We need the wheel of a compound gear in a servo. Heights run along its axis from the underside of its teeth.

It is driven at 4:1 by a 12-tooth pinion, module 0.3, shifted +0.3, on an axis 9 mm away, with teeth from -0.5 to 1.5. Another wheel turns below, with its top at -0.5. From 1.5 upward, a 6.4 mm pinion turns on that same neighbouring axis, and at 5.9 a further wheel passes overhead.

In the middle stands a fixed plastic hood, under 7 mm across up to 1.5, then a 4.4 mm boss up to 4.0. Our wheel must carry its own steel pinion above that boss, from 4.0 up. That pinion has 12 teeth, module 0.3, shifted +0.3 and cut 0.04 mm thin, turned down to 3.9 mm where the wheel holds it.

At stall it passes 0.14 N m; unloaded it turns at 680 rpm. It may rise 0.2 mm, and it is greased. 50,000 a year.

The teeth sit low and the pinion high, with a fixed hood between them, so a flat disc can't join them. The wheel becomes a cup that turns over the hood.

Nine millimetres of centre distance at 4:1 gives 48 teeth, shifted -0.3 to match the pinion. The tooth force is 0.14 / 0.0072 = 19 N, light enough for a 1 mm brass rim. That rim keeps its distance from the gears above and below, even when the wheel rises.

The drum is 9.4 mm outside and 7.6 inside. It clears the hood by more than 0.3 mm, and the neighbouring pinion by 1.1 mm. Its top is a 1.4 mm web with a broached, toothed seat: the pinion's teeth key in it, and their tips are gripped 0.03 mm tight, so the torque doesn't depend on friction. A countersink leads the pinion in. It is turned from C360 bar, bored in a second chucking, broached and hobbed.

The model, in build123d:

```python
"""Second wheel. A cup that sits over the hood: teeth at its rim, the pinion's seat in its top."""

import math
from collections import namedtuple
from build123d import *

EDGE_R = 0.2
FIT = 0.05
SHIFT_12 = 0.3
PRESSURE_ANGLE = 20
BACKLASH = 0.015
FINE_BACKLASH = 0.04  # one gear of each fine pair is cut thinner, for the scatter of the moulded centres
Gear = namedtuple("Gear", "module teeth shift trim backlash", defaults=[0, BACKLASH])
FIRST_PINION, SECOND_WHEEL = Gear(0.3, 12, SHIFT_12, backlash=FINE_BACKLASH), Gear(0.3, 48, -SHIFT_12)
SECOND_PINION = FIRST_PINION
SECOND_FACE = 1
DRUM_D, DRUM_BORE, DRUM_H, DRUM_WEB = 9.4, 7.6, 5.4, 1.4
PRESS = 0.03
LIGHT_PRESS = 0.01
BREAK = 0.1
ROOT_BLEND, SEAT_SINK = 0.35, 120  # in modules; the angle of the lead-in of a wheel's toothed seat


def polar(radius, angle):
    return radius * math.cos(math.radians(angle)), radius * math.sin(math.radians(angle))


def tip_d(gear):
    return gear.module * (gear.teeth + 2 + 2 * gear.shift - 2 * gear.trim)


def root_d(gear):
    return gear.module * (gear.teeth - 2.5 + 2 * gear.shift)


def stub_d(pinion):
    """A pinion's teeth are turned down to this where they sit in their wheel."""
    return round(pinion.module * (pinion.teeth + 1), 1)


def pilot_d(pinion):
    """The drilled hole that a wheel's seat is broached from."""
    return round(root_d(pinion) + FIT + LIGHT_PRESS, 1)


def sink_d(pinion):
    """The mouth of a wheel's seat is countersunk to this."""
    return stub_d(pinion) + BREAK


UP = (Align.CENTER, Align.CENTER, Align.MIN)
DOWN = (Align.CENTER, Align.CENTER, Align.MAX)


def edges_at(shape, z):
    """The edges that lie flat at this height."""
    return shape.edges().filter_by(lambda e: all(abs(e.position_at(t).Z - z) < 1e-4 for t in (0, 0.4, 1)))


def toothed(gear):
    """Involute teeth, the first on +x. Each flank is the arc through three points of its involute, blended into the root."""
    alpha = math.radians(PRESSURE_ANGLE)
    pitch_r, tip_r, root_r = gear.module * gear.teeth / 2, tip_d(gear) / 2, root_d(gear) / 2
    base_r, step = pitch_r * math.cos(alpha), 360 / gear.teeth
    thickness = gear.module * (math.pi / 2 + 2 * gear.shift * math.tan(alpha)) - gear.backlash

    def on_flank(r, side):
        roll = math.acos(min(base_r / r, 1))
        return polar(r, side * math.degrees(thickness / (2 * pitch_r) + math.tan(alpha) - alpha - math.tan(roll) + roll))

    blend = ROOT_BLEND * gear.module
    start, foot = max(base_r, root_r + blend), Vector(on_flank(root_r + blend, 1))
    heel = math.degrees(math.atan2(foot.Y, foot.X) + blend / root_r)
    with BuildLine() as tooth:
        for side in (-1, 1):
            ThreePointArc(*(on_flank(r, side) for r in (start, (start + tip_r) / 2, tip_r)))
            if start > root_r + blend:
                Line(on_flank(root_r + blend, side), on_flank(start, side))
            TangentArc(polar(root_r, side * heel), on_flank(root_r + blend, side), tangent=polar(1, side * (heel - 90)))
        ThreePointArc(on_flank(tip_r, -1), (tip_r, 0), on_flank(tip_r, 1))
        ThreePointArc(polar(root_r, heel), polar(root_r, step / 2), polar(root_r, step - heel))
    face = Face(Wire([edge.rotate(Axis.Z, k * step) for k in range(gear.teeth) for edge in tooth.edges()]))
    return face if face.normal_at().Z > 0 else -face


def seat_plan(pinion):
    """The toothed hole in a wheel: it keys on the pinion's stub teeth and grips their tips."""
    teeth = toothed(pinion)
    with BuildSketch() as seat:
        add(teeth)
        Circle((stub_d(pinion) - PRESS) / 2, mode=Mode.INTERSECT)
        Circle(pilot_d(pinion) / 2)
    return seat.sketch


def seat_mouth(pinion, z):
    """The lead-in of a toothed seat whose mouth is at this height."""
    r = sink_d(pinion) / 2
    with BuildPart() as mouth:
        with Locations((0, 0, z)):
            Cone(0, r, r / math.tan(math.radians(SEAT_SINK / 2)), align=DOWN)
    return mouth.part


teeth, seat, mouth = toothed(SECOND_WHEEL), seat_plan(SECOND_PINION), seat_mouth(SECOND_PINION, DRUM_H)
with BuildPart() as wheel:
    extrude(teeth, SECOND_FACE)
    Cylinder(DRUM_D / 2, DRUM_H, align=UP)
    chamfer(edges_at(wheel, DRUM_H), EDGE_R)
    Cylinder(DRUM_BORE / 2, DRUM_H - DRUM_WEB, align=UP, mode=Mode.SUBTRACT)
    extrude(seat, DRUM_H, mode=Mode.SUBTRACT)
    add(mouth, mode=Mode.SUBTRACT)

result = wheel.part
```
